A shaft is wanted for the foot pivot of a robot link. All positions are in mm from the pivot's middle plane, plus toward the near side.

- Two taper roller bearings, bore 35, at 35 to 53 on both sides; two ball bearings, bore 35, at 65 to 79 on both sides; spacers between. The spacer between the taper bearings is bored 37 from -4 to +35, and has a 4 mm hole through its wall at +24.
- Far plate: bore 35, outer face at -120. A 48 mm washer, countersunk for M10, bears on it.
- Near plate: bore 40, from 100 to 120, but up to 1.5 out of place as welded. It must not be squeezed.
- Tightening the washer must clamp all inner rings against the far plate.
- Grease must reach the space between the taper bearings from the near side, through an M10 x 1 nipple.
- Load: 7 kN across the middle, swinging. 80 a year.

Everything is clamped toward the far side. The shaft is 35 mm in diameter up to +79 mm, where a 40 mm shoulder bears on the near ball bearing. That thicker part slides through the near plate, and the 48 mm head starts at 123 mm, 3 mm clear, so a misplaced plate is never squeezed. The far end stops 2.5 mm inside the plate's face, so the washer pulls on the plate and not on the shaft's end. An M10 thread, 22 mm deep, takes its screw.

Half of 7 kN acts 66 mm from the plate's middle: 231 N m. On 35 mm with a 9 mm grease way, that is 55 MPa, and about 64 MPa over the section at the grease way's cross hole. The edge of that hole sees about three times 55 MPa, or 165 MPa. The steel named below stands about 300 MPa of swinging bending at this size, so the shaft holds. I turn it from quenched and tempered 42CrMo4 and grind the seats, since the bearings need a close fit.

The grease way runs in from the nipple and leaves through a 4 mm cross hole at +30 mm, between the taper bearings. There it fills the 1 mm gap inside the spacer, and goes on through the spacer's own hole.

The model, in build123d:

```python
"""Foot shaft."""

import math
from typing import NamedTuple
from build123d import *

UP, DOWN = (0, 0, 1), (0, 0, -1)
BASE = (Align.CENTER, Align.CENTER, Align.MIN)
PITCH = {3: 0.5, 4: 0.7, 5: 0.8, 6: 1, 8: 1.25, 10: 1.5, 12: 1.75, 16: 2, 20: 2.5}
SLIP = 0.02  # taken off a shaft that slides into its bore
LEAD_IN, REAMING_STOCK = 0.5, 0.3
LIFT_CHEEK_T = 15
REACH_FORK = 120
SHAFT_D = 35
SHAFT_HEAD = 48
SHAFT_HEAD_T = 6
FORK_IN = 65
SHOULDER_D = 40
HEAD_GAP = 1.5
END_GAP = 2.5
CHEEK_PLAY = 3  # between the head and the near plate, which stays as welded
LIFT_FORK = FORK_IN + LIFT_CHEEK_T
GREASE_Z, GREASE_CROSS, NIPPLE_L = 24, 4, 6
NIPPLE = (10, 1)
LINK_B = 14


class Bore(NamedTuple):
    """A drilled hole. depth: of the thread if it is tapped, else of the full diameter."""
    at: tuple
    along: tuple
    d: float
    depth: float
    kind: str = "plain"
    blind: bool = False
    pitch: float = 0
    sink: float = 0
    head: tuple = ()


def tapped(points, m, depth, along=DOWN, blind=False, pitch=0):
    return [Bore(p, along, m, depth, "tapped", blind, pitch or PITCH[m]) for p in points]


def core_depth(hole):
    """How deep a blind hole is drilled under its thread or its reamed length."""
    return hole.depth + (0.5 if hole.kind == "reamed" else 3 * hole.pitch)


def core_size(hole):
    return round(hole.d - (REAMING_STOCK if hole.kind == "reamed" else hole.pitch) + 0.001, 1)


def drill(holes):
    """Cuts the holes into the part that is being built, one pattern for each size."""
    for size in dict.fromkeys(h[2:] for h in holes):
        same = [h for h in holes if h[2:] == size]
        hole, mouths = same[0], [Plane(h.at, z_dir=h.along).location for h in same]
        with Locations(*mouths):
            Cylinder(hole.d / 2, hole.depth, align=BASE, mode=Mode.SUBTRACT)
            if hole.sink:
                Cone(hole.sink / 2, hole.d / 2, (hole.sink - hole.d) / 2, align=BASE, mode=Mode.SUBTRACT)
            if hole.head:
                Cylinder(hole.head[0] / 2, hole.head[1], align=BASE, mode=Mode.SUBTRACT)
            if hole.blind and hole.kind != "bored":
                r = core_size(hole) / 2
                Cylinder(r, core_depth(hole), align=BASE, mode=Mode.SUBTRACT)
                with Locations((0, 0, core_depth(hole))):
                    Cone(r, 0, r / math.tan(math.radians(59)), align=BASE, mode=Mode.SUBTRACT)


def half_section(points):
    """The face to revolve about z, from (diameter, z) corners."""
    with BuildSketch(Plane.XZ) as section:
        Polygon(*[(d / 2, z) for d, z in points], align=None)
    return section.sketch


def outside(d, z0, z1, c=LEAD_IN):
    """A turned diameter from z0 to z1 with both edges chamfered."""
    return [(d - 2 * c, z0), (d, z0 + c), (d, z1 - c), (d - 2 * c, z1)]


def turned(points, holes=()):
    with BuildPart() as part:
        revolve(half_section(points), Axis.Z)
        drill(holes)
    return part.part


def shaft_section(grip, top, shoulder=0):
    """A pivot shaft whose end washer lies at -grip; top: its outline from the head on; shoulder: where it bears on the bearings' stack."""
    d, wide, end, head = SHAFT_D - SLIP, SHOULDER_D - SLIP, END_GAP - grip, top[0][1]
    neck = [(d, shoulder), (wide - 1, shoulder), (wide, shoulder + LEAD_IN), (wide, head)] if shoulder else [(d, head)]
    return [(0, end), (d - 2, end), (d, end + 1), *neck, *top, (0, top[-1][1])]


def shaft_head(face):
    """Stands clear of the fork's near face."""
    return outside(SHAFT_HEAD, face + HEAD_GAP, face + SHAFT_HEAD_T)


def shaft_holes(grip, top, outlet, nipple=NIPPLE):
    """The end screw's hole, and the grease way from the nipple to a cross hole at outlet, between the taper bearings."""
    m, pitch = nipple
    return (tapped([(0, 0, END_GAP - grip)], 10, 22, UP, True) + tapped([(0, 0, top)], m, NIPPLE_L + 3, pitch=pitch)
            + [Bore((0, 0, top), DOWN, m - pitch, top - outlet + GREASE_CROSS / 2, blind=True)]
            + [Bore((SHAFT_D / 2, 0, outlet), (-1, 0, 0), GREASE_CROSS, SHAFT_D / 2)])


FOOT_FACE, LIFT_FACE = (cheek + CHEEK_PLAY - HEAD_GAP for cheek in (REACH_FORK, LIFT_FORK + CHEEK_PLAY))
FOOT_SHAFT = shaft_section(REACH_FORK, shaft_head(FOOT_FACE), FORK_IN + LINK_B), shaft_holes(REACH_FORK, FOOT_FACE + SHAFT_HEAD_T, GREASE_Z + 6)

result = turned(*FOOT_SHAFT)
```
